The back of a robot's shoulder joint is open for its circuit board, and needs a cover that staff can take off. Datum: the crossing of the joint's two axes; x points to the servo, z up from the foot.
- The joint piece is 90 mm across, with a flat rear face at x = −4. It has two M2.5 threads there, 10 mm deep, at y = ±37.6, z = 12.2.
- Its cheeks fall from (x −4, z 0) to (x −45, z −46), with a hollow radius of 22.5 mm at the top.
- Inside: a board 66 mm across at x = −7, connectors to x = −25, and wires to about x = −35 near the middle.
- No 1 mm wire may get in. No sharp edges: people work alongside.
- It carries only knocks and a leaning hand.
- 200 a year; no money for a mould.

With no mould to pay for and a seam that follows a curved cheek, I print this in PA12 powder and paint it black.

The outside continues the joint's 90 mm cylinder and ends in a dome of 45 mm radius. A 2 mm wall leaves 43 mm inside. At the connectors' ends, 25 mm back, the room is still 35 mm in radius, and at 35 mm back it is 25 mm, enough for the wires near the middle.

The lower edge follows the cheek 0.5 mm above it. Measured square to the slope that is about 0.3 mm, too narrow for a 1 mm wire, yet it lets a printed part seat on its screw face first.

Cut plainly, that edge would come to a point of about 42° at the back, where the slope cuts the upright wall, bare to the hand when the cap is off. The outer edge round the screw face and the rims of the screw wells would be nearly square. So all of these are rounded to 0.5 mm on the outside; behind the rounding the gap stays 0.3 mm.

Two solid bosses, 9 mm across, stand on the screw face. Each has a 3 mm floor under the screw head, so an M2.5 × 8 reaches 5 mm into the metal. From that floor up the 5.2 mm wells open outward; otherwise they would leave thin, sharp rims where they break through the dome. Beside each well the boss keeps at least 0.9 mm.

The model, in CadQuery:

```python
"""Shoulder cap."""

import math
import cadquery as cq

CLEAR = {2: 2.4, 2.5: 2.9, 3: 3.4, 4: 4.5, 5: 5.5, 6: 6.6, 8: 9}  # ISO 273


class Servo:
    """One size of servo."""

    def __init__(self, circle, screws):
        self.circle = circle
        self.screws = screws


BIG = Servo(circle=79, screws=10)
RING_FACE = 6  # from the foot's axis to the face that takes the servo
CAP_GAP, CAP_WALL = 0.5, 2
CAP_SCREW, CAP_FLOOR, CAP_BOSS, CAP_WELL = 2.5, 3, 9, 5.2
CAP_ROUND, CAP_CORNER = 0.5, 0.3  # radii of the outer edges, and of a well's floor, which lets its rim be rounded in one run


class Knee:
    """A ring on a round foot. The origin is where the axes cross; the foot lies toward -z, the ring's servo toward +x."""

    def __init__(self, d, h, ring_t, rim, ring):
        self.d = d
        self.h = h  # from the ring's axis to the foot's face
        self.rim = rim  # height of the foot under the cap
        self.ring = ring
        self.r = d / 2
        self.back = RING_FACE - ring_t
        self.blend = self.r / 2


SHOULDER = Knee(d=90, h=57, ring_t=10, rim=11, ring=BIG)


def at_angles(circle, *angles):
    return [(circle / 2 * math.cos(math.radians(a)), circle / 2 * math.sin(math.radians(a))) for a in angles]


def cheek_line(k):
    """Where the cap's cheek leaves the ring and where it meets the foot's rim, as (x, z)."""
    return (k.back, 0), (-k.r, k.rim - k.h)


def cheek_cut(k, lift=0):
    """What is cut away beside the ring."""
    (x0, z0), (x1, z1) = cheek_line(k)
    x2, z2 = x0 + 1.05 * (x1 - x0), z0 + 1.05 * (z1 - z0)
    return (
        cq.Workplane("XZ", origin=(0, k.d, 0))
        .polyline([(x0, k.d), (x0, z0 + lift), (x2, z2 + lift), (x2, k.d)])
        .close()
        .extrude(2 * k.d)
        .edges(cq.selectors.NearestToPointSelector((x0, 0, z0 + lift)))
        .fillet(k.blend)
    )


def cap_angles(k):
    return 180 / k.ring.screws, 180 - 180 / k.ring.screws


def cap_spots(k):
    return at_angles(k.ring.circle, *cap_angles(k))


def dome(r, depth):
    middle = r * math.sqrt(0.5)
    return (
        cq.Workplane("XZ")
        .moveTo(0, -depth)
        .lineTo(r, -depth)
        .lineTo(r, 0)
        .threePointArc((middle, middle), (0, r))
        .close()
        .revolve(360, (0, 0, 0), (0, 1, 0))
    )


def is_outer(k, edge):
    """Whether an edge of the cap lies on its outside. The one at z 0, where dome and cylinder meet, is smooth and doesn't count."""
    middle = edge.positionAt(0.5)
    return abs(middle.z) > 0.1 and cq.Vector(middle.x, middle.y, max(middle.z, 0)).Length > k.r - 0.01


k = SHOULDER

face = cq.Plane(origin=(k.back, 0, 0), xDir=(0, -1, 0), normal=(-1, 0, 0))

# screw bosses
bosses = cq.Workplane(face).workplane(offset=-k.r).pushPoints(cap_spots(k)).circle(CAP_BOSS / 2).extrude(k.d)
room = dome(k.r - CAP_WALL, k.h).cut(bosses)

# from its floor up each well opens outward, so that its rim ends blunt
first, last = cap_angles(k)
wells = (
    cq.Workplane(face)
    .workplane(offset=CAP_FLOOR)
    .polarArray((k.ring.circle + CAP_WELL) / 2, first, last - first, 2)
    .slot2D(2 * CAP_WELL, CAP_WELL)
    .extrude(k.r)
    .faces(">X")
    .edges()
    .fillet(CAP_CORNER)
)

screw_holes = cq.Workplane(face).pushPoints(cap_spots(k)).circle(CLEAR[CAP_SCREW] / 2).extrude(CAP_FLOOR)

cap = (
    dome(k.r, k.h)
    .intersect(cheek_cut(k, CAP_GAP))
    .cut(wells)
    .edges()
    .filter(lambda edge: is_outer(k, edge))
    .fillet(CAP_ROUND)  # while the cap is still solid
    .cut(room)
    .cut(screw_holes)
)

result = cap
```
